The laser driver in our transceiver gives off 0.45 W and has no air over it. Its top is 4 x 4 mm. Above it, nominally 0.6 mm away, is a flat metal face of the housing, 4.2 mm or more each way. Fill that gap with something that carries the heat across for less than 10 K.

The gap varies with the board, the solder and the casting, and the chip's joints must not be loaded hard. The case runs from -40 to 85 °C. The part is put onto the housing by hand, upside down, before the board goes in, so it has to stay where it's put. Quantity is 300,000 a year.

A gap that varies over a soldered chip wants a soft filler, so this is filled silicone sheet with a conductivity of 3 W/mK. It clings by its own tack, which holds it on the housing until the board arrives.

The sheet is 0.75 mm thick. In the nominal 0.6 mm gap it is squeezed by 0.15 mm, a fifth of its thickness, so it still touches both faces if the gap comes out somewhat larger.

The outline is the chip's own, 4 x 4 mm. The temperature step is 0.45 x 0.0006 / (3 x 15.8e-6) = 5.7 K, inside the 10 K allowed. Corners of 0.5 mm radius let a steel-rule die cut it cleanly, and they don't lift when the pad is handled.

CAD program (CadQuery, mm):

```python
"""Thermal pad."""

import cadquery as cq

PAD = 4
PAD_R = 0.5
PAD_T = 0.75
length = PAD
width = PAD
height = PAD_T
radius = PAD_R

result = (
    cq.Workplane("XY")
    .box(length, width, height, centered=(True, True, False))
    .edges("|Z")
    .fillet(radius)
)
```
